Housing of a robot tool changer's air cylinder; it carries everything else. Heights from its flange's underside, angles from +x.

- Cap at 46, recessed 42 × 0.5 over the piston: M3 at R26, 60/120/240/300°; 3 mm dowels at 77/200°; face seal 43 × 1.5.
- Piston 38, seal travelling between 38.4 and 44.5; spring 31.5 outside.
- Spring seat: 32 flange at 10.5, 25 skirt below; 22.3 lugs down to 0.
- Steel ring below, bore 25: M3 at R16.5, 0/90/180/270°; dowels 225/315°.
- Plastic ring below: M3 at R28.5, 60/180/300°; dowel 195°.
- Six valves on O-rings, 6.9 up to height 5.4 and 6.6 on to 11.4, at R30 from 30°; M5 ports above, elbows needing 13 mm height.
- Twelve solder terminals at R31.5, in fours about 0/120/240°.
- Cylinder ports M5: y −28, x ±6.5, height 41.
- Bracket M3: x 25, y ±10.5, height 42.5.
- Contact block, M2.5 radial: R35, −78.5/−41.5°, height 5.5.
- 0.7 MPa; light; 300 yearly, no casting tools.

Low mass and no casting tools point to aluminium 6061-T6 bar, turned, then milled from both ends, drilled and tapped from the side too, and hard anodised for the sliding seal.

The shape is a 70 mm flange, a 41 mm waist and a 60 mm head. The waist leaves 20.5 mm of height for elbows and wires. Its wall round the 35 mm spring room is 3 mm, and 0.7 MPa puts only 0.7 × 17.5 / 3 = 4 MPa into it.

The 38 mm bore is just 9 mm long, enough for the seal's travel. No air hole may cut that track. Release air therefore rises outside the bore to the top face, and lock air slants down to the bore's foot. Cones of 20° lead the O-rings into cylinder and throat, and cones of 30° those of the valves into their bores.

Three flared notches free the solder terminals, and their flanks follow the valve bores to keep an even wall. Outside the valve bores 1.5 mm remains. A 2 mm foot centres the steel ring. Flats at y −28 and x 25 seat the cylinder's elbows and the bracket.

The model, in CadQuery:

```python
"""Body."""

from math import cos, radians, sin, sqrt, tan
import cadquery as cq

PITCH = {2.5: 0.45, 3: 0.5, 4: 0.7, 5: 0.8}
EDGE, LEAD_IN = 0.3, 0.5
SEAL_LEAD, SEAL_MOUTH = 1.4, 0.5  # length and width of the cones that O-rings pass into cylinder and throat, 20 degrees
PLAY = 0.05  # off the shaft of a running or slip fit
COAT = 0.025  # what hard anodising adds to a shaft or takes from a bore; threads and dowel holes are plugged
DOWEL_D = 3
DOWEL_SUNK = 5
PRESS = 0.02
REAM_STOCK, REAM_ROOM = 0.2, 1  # how much smaller and deeper a hole is drilled before it is reamed
FACE_Z = 7.5  # the plastic ring's underside, in heights of the whole tool changer, as are BODY_Z and BRACKET_SCREW_Z
RING_H = 8
RING_SCREW_R, RING_SCREW_ANGLES, RING_DOWEL_ANGLE = 28.5, (60, 180, 300), 195
BODY_Z = FACE_Z + RING_H
FLANGE_D, FLANGE_H = 70, 15.5
WAIST_D, WAIST_H = 41, 20.5
HEAD_D, HEAD_H = 60, 10
BODY_H = FLANGE_H + WAIST_H + HEAD_H
PORT_FLAT, BRACKET_FLAT = 28, 25
NOTCH_ANGLES, NOTCH_R, NOTCH_CORNER = (0, 120, 240), 25, 3.5
NOTCH_BACK_W, NOTCH_FLARE = 17, 30  # its flanks keep an even wall to the valve bores
PORT_THREAD = 5  # M5 x 0.8 air ports
USER_PORT_R, USER_PORT_ANGLES = 30, (270, 330, 30, 90, 150, 210)
DRIVE_PORT_X, DRIVE_PORT_Z, DRIVE_PORT_DEPTH = 6.5, 41, 5
BORE_D, BORE_L, ROOM_D = 38, 9, 35  # the cylinder lies in the head, the clamp spring's room in the waist
THROAT_D, THROAT_Z, FLOOR_Z = 25, 1.5, 10.5  # takes the spring seat
FOOT_D, FOOT_BORE, FOOT_H = 25, 22.5, 2  # centres the coupling in its bore
PASSAGE_D = 1.5
RISER_R = 20.6  # release air rises to the cap and passes under it
RISER_Y = -sqrt(RISER_R**2 - DRIVE_PORT_X**2)
RISER_DEPTH, RELEASE_PASSAGE_D, RELEASE_PASSAGE_L = BODY_H - DRIVE_PORT_Z, 2, 8.5
LOCK_SLANT, LOCK_RISE, LOCK_PASSAGE_L = 25, 1.1, 14  # lock air slants down to the foot of the bore, from above the port's middle
CAP_GROOVE_D, CAP_GROOVE_DEPTH = 46, 1.15  # outside of the face seal's groove
M3_DEPTH, BRACKET_THREAD = 7.2, 5.6  # tapped depths in the body
DRILL_PAST = 2  # pitches of drilled hole beyond a thread
DRILL_POINT = 0.3  # of a twist drill, in diameters
CAP_SCREW_R, CAP_SCREW_ANGLES = 26, (60, 120, 240, 300)
CAP_DOWEL_R, CAP_DOWEL_ANGLES = 26, (77, 200)
SMALL_W = 2
COUPLING_HOLE_R = 16.5
COUPLING_SCREW_ANGLES, COUPLING_DOWEL_ANGLES = (0, 90, 180, 270), (225, 315)
VALVE_BORE_D, VALVE_BORE_H, VALVE_ROOM_D, VALVE_ROOM_H = 7, 6, 6.8, 11.5
VALVE_LEAD = 0.7
VALVE_MOUTH = 0.4
BAY_ANGLES = (-60, -120)
BLOCK_SCREW_ANGLES = (BAY_ANGLES[0] - 18.5, BAY_ANGLES[0] + 18.5)
BLOCK_SCREW_Z = 13.5
BLOCK_THREAD = 6
BRACKET_SCREW_Y, BRACKET_SCREW_Z = 10.5, 58


def polar(radius, angle):
    return (radius * cos(radians(angle)), radius * sin(radians(angle)))


def around(radius, angles):
    return [polar(radius, angle) for angle in angles]


def radial(radius, angle, z):
    """A plane that looks outward from the axis."""
    return cq.Plane(origin=(*polar(radius, angle), z), xDir=(*polar(1, angle + 90), 0), normal=(*polar(1, angle), 0))


def turned(points):
    """A turned piece from the corners of its half section."""
    return cq.Workplane("XZ").polyline(points).close().revolve(360, (0, 0, 0), (0, 1, 0))


def seal_mouth(radius, top):
    """The corners of a bore's lead-in for an O-ring, going down."""
    return [(radius + SEAL_MOUTH, top), (radius, top - SEAL_LEAD)]


def drilled(thread, depth):
    return depth + DRILL_PAST * PITCH[thread]


def tapped(thread, depth):
    """The room of a blind tapped hole below z = 0."""
    core, end = (thread - PITCH[thread]) / 2, drilled(thread, depth)
    return turned([(0, 0), (thread / 2, 0), (thread / 2, -depth), (core, -depth), (core, -end), (0, -end)])


def reamed(diameter, depth, mouth=EDGE, lead=EDGE):
    """The room of a reamed hole below z = 0, with its lead-in."""
    return turned([(0, 0), (diameter / 2 + mouth, 0), (diameter / 2, -lead), (diameter / 2, -depth), (0, -depth)])


def passage(diameter, depth):
    """The room of a drilled air passage below z = 0, with the drill's point."""
    return turned([(0, 0), (diameter / 2, 0), (diameter / 2, -depth), (0, -depth - DRILL_POINT * diameter)])


def dowel_seat():
    """The room of a blind hole below z = 0 that a dowel is pressed into."""
    drill = cq.Workplane("XY").circle((DOWEL_D - REAM_STOCK) / 2).extrude(-(DOWEL_SUNK + REAM_ROOM))
    return reamed(DOWEL_D - PRESS, DOWEL_SUNK).union(drill)


def from_below(hole):
    return hole.rotate((0, 0, 0), (1, 0, 0), 180)


def placed(hole, spots):
    """The hole's room at every point of a workplane."""
    return spots.eachpoint(lambda loc: hole.val().moved(loc), True)


RING_DOWEL = polar(RING_SCREW_R, RING_DOWEL_ANGLE)
LOWER_DOWELS = [*around(COUPLING_HOLE_R, COUPLING_DOWEL_ANGLES), RING_DOWEL]
LOCK_PASSAGE = cq.Plane(
    origin=(-DRIVE_PORT_X, -PORT_FLAT, DRIVE_PORT_Z + LOCK_RISE),
    xDir=(1, 0, 0),
    normal=(0, -cos(radians(LOCK_SLANT)), sin(radians(LOCK_SLANT))),
)


def notch():
    """The room for four solder terminals between two air ports."""
    far = FLANGE_D / 2 + 10
    back, mouth = NOTCH_BACK_W / 2, NOTCH_BACK_W / 2 + (far - NOTCH_R) * tan(radians(NOTCH_FLARE))
    return (
        cq.Workplane("XY")
        .polyline([(NOTCH_R, -back), (far, -mouth), (far, mouth), (NOTCH_R, back)])
        .close()
        .extrude(FLANGE_H)
        .edges("|Z")
        .edges("<X")
        .fillet(NOTCH_CORNER)
    )


def body_bore():
    """The corners of cylinder, spring room and throat, going down."""
    end = BODY_H - BORE_L
    return [*seal_mouth(BORE_D / 2, BODY_H), (BORE_D / 2, end), (ROOM_D / 2, end - (BORE_D - ROOM_D) / 2), (ROOM_D / 2, FLOOR_Z),
            *seal_mouth(THROAT_D / 2, FLOOR_Z), (THROAT_D / 2, THROAT_Z), (FOOT_BORE / 2, THROAT_Z), (FOOT_BORE / 2, -FOOT_H)]


neck, foot = FLANGE_H + WAIST_H, (FOOT_D - PLAY - COAT) / 2
bottom = cq.Workplane("XY")
top = cq.Workplane("XY", origin=(0, 0, BODY_H))
port_face = cq.Workplane("XZ", origin=(0, -PORT_FLAT, 0))
bracket_face = cq.Workplane("YZ", origin=(BRACKET_FLAT, 0, 0))

body = turned([
    (foot - LEAD_IN, -FOOT_H), (foot, LEAD_IN - FOOT_H), (foot, 0),
    (FLANGE_D / 2 - EDGE, 0), (FLANGE_D / 2, EDGE), (FLANGE_D / 2, FLANGE_H - EDGE), (FLANGE_D / 2 - EDGE, FLANGE_H),
    (WAIST_D / 2, FLANGE_H), (WAIST_D / 2, neck),
    (HEAD_D / 2 - EDGE, neck), (HEAD_D / 2, neck + EDGE), (HEAD_D / 2, BODY_H - EDGE / 2), (HEAD_D / 2 - EDGE / 2, BODY_H),
    *body_bore(),
])
body = body.cut(top.circle(CAP_GROOVE_D / 2).circle(CAP_GROOVE_D / 2 - SMALL_W).extrude(-CAP_GROOVE_DEPTH))

# Flats for the cylinder ports and the bracket
for x, y in ((0, -PORT_FLAT - HEAD_D / 2), (BRACKET_FLAT + HEAD_D / 2, 0)):
    body = body.cut(cq.Workplane("XY", origin=(x, y, neck)).rect(HEAD_D, HEAD_D).extrude(HEAD_H))

for angle in NOTCH_ANGLES:
    body = body.cut(notch().rotate((0, 0, 0), (0, 0, 1), angle))

# User ports over their valve rooms
user_port = (
    cq.Workplane("XY").circle(PORT_THREAD / 2).extrude(FLANGE_H)
    .union(cq.Workplane("XY").circle(VALVE_ROOM_D / 2).extrude(VALVE_ROOM_H))
    .union(from_below(reamed(VALVE_BORE_D, VALVE_BORE_H, VALVE_MOUTH, VALVE_LEAD)))
)
body = body.cut(placed(user_port, bottom.pushPoints(around(USER_PORT_R, USER_PORT_ANGLES))))

# Cylinder ports: release by way of the riser, lock by the slanted passage
release, lock = ((side * DRIVE_PORT_X, DRIVE_PORT_Z) for side in (1, -1))
body = (
    body
    .cut(placed(tapped(PORT_THREAD, DRIVE_PORT_DEPTH), port_face.pushPoints([release, lock])))
    .cut(placed(passage(RELEASE_PASSAGE_D, RELEASE_PASSAGE_L), port_face.pushPoints([release])))
    .cut(placed(passage(PASSAGE_D, RISER_DEPTH), top.pushPoints([(DRIVE_PORT_X, RISER_Y)])))
    .cut(placed(passage(PASSAGE_D, LOCK_PASSAGE_L), cq.Workplane(LOCK_PASSAGE).pushPoints([(0, 0)])))
)

# Threads and dowel holes for cap, coupling, ring, bracket and contact block
lower_screws = around(COUPLING_HOLE_R, COUPLING_SCREW_ANGLES) + around(RING_SCREW_R, RING_SCREW_ANGLES)
bracket_screws = [(side * BRACKET_SCREW_Y, BRACKET_SCREW_Z - BODY_Z) for side in (-1, 1)]
body = (
    body
    .cut(placed(tapped(3, M3_DEPTH), top.pushPoints(around(CAP_SCREW_R, CAP_SCREW_ANGLES))))
    .cut(placed(dowel_seat(), top.pushPoints(around(CAP_DOWEL_R, CAP_DOWEL_ANGLES))))
    .cut(placed(from_below(tapped(3, M3_DEPTH)), bottom.pushPoints(lower_screws)))
    .cut(placed(from_below(dowel_seat()), bottom.pushPoints(LOWER_DOWELS)))
    .cut(placed(tapped(3, BRACKET_THREAD), bracket_face.pushPoints(bracket_screws)))
)
for angle in BLOCK_SCREW_ANGLES:
    block_face = cq.Workplane(radial(FLANGE_D / 2, angle, BLOCK_SCREW_Z - RING_H))
    body = body.cut(placed(tapped(2.5, BLOCK_THREAD), block_face.pushPoints([(0, 0)])))

result = body
```
